Two gears in a robot's elbow run in grease behind an open housing that needs a cover, through which the wheel's 80 mm hub passes and turns in an 80 × 95 × 8 mm lip seal. From the wheel's axis, the housing's 11 mm wide rim follows an 85 mm radius there and a 68 mm radius about the pinion's axis 109 mm away; it has twelve M4 threads along its middle and two 4 mm dowels that stand 6 mm proud, one 79.5 mm from the wheel's axis on the side away from the pinion and one 62.5 mm beyond the pinion's axis. A gasket 0.85 mm thick when clamped lies between, the pinion's face is then 2.85 mm from the cover, grease must go in and air out with the cover on, and 300 are needed a year.

The seal must run true to the hub, so location decides the design. The cover is milled from 10 mm 6061 plate: stiff enough between its screws to press the gasket evenly, and quick to cut without a pattern.

The seal's 95 mm seat is 8 mm deep from the gear side, and an 84 mm opening behind it clears the hub by 2 mm all round. Seat, dowel hole and dowel slot are cut in one set-up.

The dowel nearer the seal enters a round 4 mm hole and centres the cover. The far one, 251 mm away, enters a slot with 0.5 mm of play either way along its length, so a small error in their spacing can't jam the cover. Both are 7 mm deep and stay blind, which keeps the grease in. Two M8 threads beyond the wheel's teeth, one on each side, serve as filler and vent.

The model, in build123d:

```python
"""Gear cover. The wheel's axis, J4, stands at x = 0, y = 200, and the pinion's at x = 109, y = 200. The gear side is the upper face, at z = 86.15."""

import math
from dataclasses import dataclass
from build123d import *

WAYS = {"X": Vector(1, 0, 0), "Y": Vector(0, 1, 0), "Z": Vector(0, 0, 1)}
PITCH = {3: 0.5, 4: 0.7, 5: 0.8, 6: 1, 8: 1.25, 10: 1.5, 12: 1.75, 16: 2, 20: 2.5}  # ISO 261 coarse threads
CLEAR = {3: 3.4, 4: 4.5, 5: 5.5, 6: 6.6, 8: 9, 10: 11, 12: 13.5}  # ISO 273 clearance holes
HEAD = {3: (5.5, 2.5), 4: (7, 3), 5: (8.5, 4), 6: (10, 5), 8: (13, 6), 10: (16, 8), 12: (18, 10)}  # ISO 4762: head, key
LEAD_IN = 0.5
FIT = 0.03  # goes on the width of a slot that a dowel slides into
TIGHT = 0.01  # goes on a ground journal that a bearing is pressed onto
CLAMP_GAP = 0.2  # stays open behind a piece that clamps a bearing ring, so that a ring 0.1 under its width is still squeezed
SLOT_PLAY = 0.5  # a dowel may lie so far either way along its slot


def way(axis):
    """The direction of "+X", "-Y" and so on."""
    return WAYS[axis[-1]] * (-1 if axis[0] == "-" else 1)


def point(axis, level, spot=(0, 0)):
    """A spot on the plane across an axis: (y, z) across X, (x, z) across Y, (x, y) across Z."""
    u, v = spot
    return Vector({"X": (level, u, v), "Y": (u, level, v), "Z": (u, v, level)}[axis[-1]])


def at(axis, level, spot=(0, 0), turn=0):
    """The place of a round part whose own z points along the axis."""
    return Location(Plane(point(axis, level, spot), point(axis, 0, (1, 0)), way(axis))) * Rot(0, 0, turn)


def polar(r, angle, centre=(0, 0)):
    return centre[0] + r * math.cos(math.radians(angle)), centre[1] + r * math.sin(math.radians(angle))


def circle_of(pcd, count, first=0, centre=(0, 0)):
    return [polar(pcd / 2, first + 360 * k / count, centre) for k in range(count)]


@dataclass(frozen=True)
class Holes:
    """Equal holes in a face that looks along axis. kind: drilled, tapped or reamed; head: a counterbore (diameter, depth)."""
    axis: str
    level: float
    spots: list
    d: float
    depth: float
    kind: str = "drilled"
    through: bool = False
    head: tuple = None

    @property
    def core(self):
        return round(self.d - PITCH[self.d] + 0.01, 1) if self.kind == "tapped" else self.d

    @property
    def drilled(self):
        return self.depth + 3 * PITCH[self.d] if self.kind == "tapped" and not self.through else self.depth

    def section(self):
        r, top = self.d / 2, 2 if self.head else 0
        mouth = [(self.head[0] / 2, top), (self.head[0] / 2, -self.head[1]), (r, -self.head[1])] if self.head else [(r, top)]
        core = [(self.core / 2, -self.depth), (self.core / 2, -self.drilled)] if self.drilled > self.depth else []
        end = self.drilled + self.through
        return [(0, top), *mouth, (r, -self.depth - self.through), *core, (0, -end)]

    def seats(self, above=0):
        """Where the screws' heads bear, so far above the face or the counterbores' floors."""
        sunk = self.head[1] if self.head else 0
        return [at(self.axis, self.level, spot) * Pos(0, 0, above - sunk) for spot in self.spots]


@dataclass(frozen=True)
class Seat:
    """A stepped bore in a face that looks along axis: (diameter, depth) from the mouth inward, with a lead-in at each step."""
    axis: str
    level: float
    spot: tuple
    steps: list

    @property
    def spots(self):
        return [self.spot]

    def section(self):
        section, top = [(0, 0)], 0
        for d, depth in self.steps:
            section += [(d / 2 + LEAD_IN, -top), (d / 2, -top - LEAD_IN), (d / 2, -depth)]
            top = depth
        return [*section, (0, -top)]


@dataclass(frozen=True)
class Facing:
    """A milled face that looks along axis: its outline as circles (one, if it is round), and the height that is cleared over it."""
    axis: str
    level: float
    shape: list
    height: float = 4


def tapped(axis, level, spots, size, depth, through=False):
    return Holes(axis, level, spots, size, depth, "tapped", through)


def cleared(axis, level, spots, size, depth, sunk=0):
    """Through holes for screws of that size, counterbored so deep."""
    return Holes(axis, level, spots, CLEAR[size], depth, through=True, head=(math.ceil(HEAD[size][0] + 1), sunk) if sunk else None)


def reamed(axis, level, spots, d, depth, through=False):
    return Holes(axis, level, spots, d, depth, "reamed", through)


def slotted(axis, level, spot, d, depth, centre=(0, 0), inward=SLOT_PLAY):
    """A slot for a dowel. It points at the pilot or dowel that centres the piece, and so clocks it whatever their distance is. inward: how far it runs that way."""
    along = (Vector(spot) - Vector(centre)).normalized()
    return Facing(axis, level - sum(way(axis)) * depth, [(spot[0] + run * along.X, spot[1] + run * along.Y, (d + FIT) / 2) for run in (-inward, SLOT_PLAY)], depth)


def spans(circles):
    """The straights of an outline, each from one circle to the next."""
    lines = []
    for (x0, y0, r0), (x1, y1, r1) in zip(circles, circles[1:] + circles[:1]):
        angle = math.degrees(math.atan2(y1 - y0, x1 - x0) - math.acos((r0 - r1) / math.hypot(x1 - x0, y1 - y0)))
        lines.append((Vector(polar(r0, angle, (x0, y0))), Vector(polar(r1, angle, (x1, y1)))))
    return lines


def outline(circles, inset=0):
    """The face inside straights and arcs that wrap these circles anticlockwise."""
    if len(circles) == 1:
        return disc(2 * (circles[0][2] - inset), circles[0][:2])
    lines, edges = spans([(x, y, r - inset) for x, y, r in circles]), []
    for (a, b), (c, _) in zip(lines, lines[1:] + lines[:1]):
        edges.append(Edge.make_line(a, b))
        if (c - b).length > 1e-6:
            edges.append(Edge.make_tangent_arc(b, b - a, c))
    return Face(Wire(edges))


def disc(d, spot=(0, 0)):
    return Pos(*spot) * Face(Wire.make_circle(d / 2))


def across(axis, level):
    return {"X": Plane.YZ.offset(level), "Y": Plane.XZ.offset(-level), "Z": Plane.XY.offset(level)}[axis]


def pad(sketch, axis, start, end, mode=Mode.ADD):
    """Extrudes one face, or a list of them, along an axis from start to end."""
    faces = [across(axis, start) * face for face in (sketch if isinstance(sketch, list) else sketch.faces())]
    return extrude(faces, abs(end - start), dir=WAYS[axis] * math.copysign(1, end - start), mode=mode)


def lathe_solid(section):
    """The solid of a section (radius, z) about z."""
    return Solid.revolve(Face(Wire.make_polygon([(r, 0, z) for r, z in section])), 360, Axis.Z)


def mill(*facings):
    """Cuts faces on the part that is being built."""
    add([Solid.extrude(across(face.axis[-1], face.level) * outline(face.shape), way(face.axis) * face.height) for face in facings], mode=Mode.SUBTRACT)


def machine(*features):
    """Cuts holes and seats into the part that is being built."""
    tools = [at(feature.axis, feature.level, spot) * lathe_solid(feature.section()) for feature in features for spot in feature.spots]
    if tools:
        add(tools, mode=Mode.SUBTRACT)


J4_Z = 200  # y of the wheel's axis, J4
BEARINGS = {"6816": (80, 100, 10), "6814": (70, 90, 10), "6000": (10, 26, 8), "RB7013": (70, 100, 13)}
J4 = (0, J4_Z)
BARREL_REAR, BARREL_NOSE = 87, 272
J4_GEARS, J4_MODULE = (41, 68), 2
J4_MOTOR_AT = (J4_MODULE * sum(J4_GEARS) / 2, J4_Z)
GEAR_CASE, GEAR_CASE_WALL = [(*J4, 85), (*J4_MOTOR_AT, 68)], 11
J4_WALL = 152
J4_BEARING_X = (J4_WALL - CLAMP_GAP, J4_WALL - CLAMP_GAP + BEARINGS["RB7013"][2])
J4_WAIST_X, J4_HEAD_X, J4_END_X = 181, 250, BARREL_NOSE + 6
GEAR_RIM = [r - GEAR_CASE_WALL / 2 for *_, r in GEAR_CASE]
GEAR_COVER_HOLES = tapped("-X", BARREL_REAR, [*(polar(GEAR_RIM[0], angle, J4) for angle in range(80, 281, 40)), *(polar(GEAR_RIM[1], angle, J4_MOTOR_AT) for angle in (-80, -27, 27, 80)),
                                              *((66.5, J4_Z + side * 70) for side in (-1, 1))], 4, 11)
GEAR_COVER_DOWEL = (4, 12)
GEAR_COVER_DOWELS = reamed("-X", BARREL_REAR, [polar(GEAR_RIM[0], 180, J4), polar(GEAR_RIM[1], 0, J4_MOTOR_AT)], GEAR_COVER_DOWEL[0], 7)
SEATED_GASKET = 0.85
J4_SHAFT = ([(70, J4_BEARING_X[0] - 3, J4_BEARING_X[1]), (78, J4_BEARING_X[1], J4_WAIST_X), (59, J4_WAIST_X, J4_HEAD_X), (80 + TIGHT, J4_HEAD_X, J4_HEAD_X + 11), (85, J4_HEAD_X + 11, J4_END_X)],
            [(54, J4_BEARING_X[0] - 3, J4_END_X - 3), (56.2, J4_END_X - 3, J4_END_X)])
J4_WHEEL_THREADS = tapped("-Z", J4_SHAFT[0][0][1], circle_of(62, 12, 15), 4, 10)
J4_TEETH_X, J4_WEB_X = (90, 104), (140, J4_WHEEL_THREADS.level - CLAMP_GAP)
J4_WHEEL = ([(80, 77, J4_TEETH_X[0]), (J4_MODULE * (J4_GEARS[1] + 2), *J4_TEETH_X), (79, J4_TEETH_X[1], J4_BEARING_X[0])],  # its hub clamps the bearing's inner ring
            [(71, 77, J4_WEB_X[0]), (54, *J4_WEB_X), (70 + TIGHT, J4_WEB_X[1], J4_BEARING_X[0])])
GEAR_COVER_X = (BARREL_REAR - SEATED_GASKET - 10, BARREL_REAR - SEATED_GASKET)
GEAR_SEAL = (J4_WHEEL[0][0][0], 95, 8)
GEAR_SEAL_SEAT = Seat("+Z", GEAR_COVER_X[1], J4, [(GEAR_SEAL[1], GEAR_SEAL[2]), (84, 11)])
GEAR_COVER_SCREW_HOLES = cleared("+Z", GEAR_COVER_X[1], GEAR_COVER_HOLES.spots, 4, 10)
GEAR_COVER_PIN_HOLE = reamed("+Z", GEAR_COVER_X[1], GEAR_COVER_DOWELS.spots[:1], GEAR_COVER_DOWEL[0], 7)  # the dowel beside the seal centres the cover, and the far one clocks it
GEAR_COVER_PIN_SLOT = slotted("+Z", GEAR_COVER_X[1], GEAR_COVER_DOWELS.spots[1], GEAR_COVER_DOWEL[0], GEAR_COVER_PIN_HOLE.depth, GEAR_COVER_DOWELS.spots[0])
J4_GREASE_HOLE, J4_VENT_HOLE = (tapped("-Z", GEAR_COVER_X[0], [(70, J4_Z + side * 52)], 8, 10, True) for side in (-1, 1))

with BuildPart() as lid:
    pad(outline(GEAR_CASE), "Z", *GEAR_COVER_X)
    mill(GEAR_COVER_PIN_SLOT)
    machine(GEAR_SEAL_SEAT, GEAR_COVER_SCREW_HOLES, GEAR_COVER_PIN_HOLE, J4_GREASE_HOLE, J4_VENT_HOLE)

result = lid.part
```
